Cabinet doors on a robot swing on hidden hinges, two to a door. Design the fixed half.

Origin on the hinge's axis, x along the shut door toward its latch, y out of the cabinet. A 4 mm dowel is the pin. It must sit fast in your part and turn in the door's own lug, which lies against yours. A steel bar for welding runs along the opening, from x -17.5 to -9.5, with its back face at y 0. The door is 1.5 sheet, its outer face at y 5.5 and its edge at x -5.5. It opens by 90°, where a check cord stops it, and its edge swings inward past the axis.

The door weighs up to 8 kg, its centre 185 from the axis, with hinges 370 apart. One hinge may carry all the weight. There are four doors a robot and 100 robots a year, so 800 pieces.

The door's corner swings on a radius of √(5.5² + 5.5²) = 7.8 and ends 5.5 behind the axis, just where a straight lug would run. So the lug goes round it in a U. One leg holds the pin, the other is welded to the bar's back face, and the slot between them is 6 wide and 9 deep. The corner clears the far leg by 1.7 and the slot's bottom by 3.5.

The near leg has to clear the door's inner face, which runs 5.5 - 1.5 = 4 from the axis. With an eye of radius 4 round the pin and a leg to match, the door would rub on the eye all through its swing and lie on the leg at 90°, and a coat of paint would make it bind. So the eye's radius is 3.5 and the leg is 7 wide, its slot side at x -3.5, while the welded foot lies at y 0. That gives the door a gap of 0.5, and leaves 1.5 of steel round the pin.

Bending such a shape would be awkward. Cut flat by laser from 5 mm S235, it is finished but for one hole. That hole is reamed to 3.98, so the dowel grips.

The joining web is 7 deep. With the full 80 N of door on one lug, it bends with 80 x 9.5/(7 x 5²/6) = 26 MPa, and the twist adds about as much. The sideways pull of 80 x 185/370 = 40 N is smaller still. Both are far below yield.

The model, in FreeCAD:

```python
"""Frame lug."""

import FreeCAD as App
import Part
from FreeCAD import Vector

skin = 1.5  # covers and doors
tight = 0.02  # interference of a press fit
door_gap = 2
hinge_in = 5.5
hinge_pin = 4
lug_t = 5
swing_gap = 0.5  # between the door's inner face and the lug, with room for paint
jamb_w, jamb_t, jamb_back = 8, 4, 2  # stiffens a door opening's edge, and carries lugs or keeper


def holes(shape, places, d, depth):
    """Holes that run from each place against its z."""
    drill = Part.makeCylinder(d / 2, depth, Vector(0, 0, -depth))
    return shape.cut([drill.transformed(place.toMatrix()) for place in places])


r = hinge_in - skin - swing_gap
foot_x, foot_y = -hinge_in - door_gap - jamb_back, hinge_in - skin - jamb_t  # the foot lies on the bar's back face
eye = Part.Arc(Vector(r, 0, 0), Vector(0, r, 0), Vector(-r, 0, 0)).toShape()
outline = Part.makePolygon([
    Vector(-r, 0, 0),
    Vector(-r, -9, 0),
    Vector(foot_x, -9, 0),
    Vector(foot_x, foot_y, 0),
    Vector(foot_x - jamb_w, foot_y, 0),
    Vector(foot_x - jamb_w, -16, 0),
    Vector(r, -16, 0),
    Vector(r, 0, 0),
])
lug = Part.Face(Part.Wire([eye] + outline.Edges)).extrude(Vector(0, 0, lug_t))
lug = holes(lug, [App.Placement(Vector(0, 0, lug_t), App.Rotation())], hinge_pin - tight, lug_t)

result = lug
Part.show(result)
```
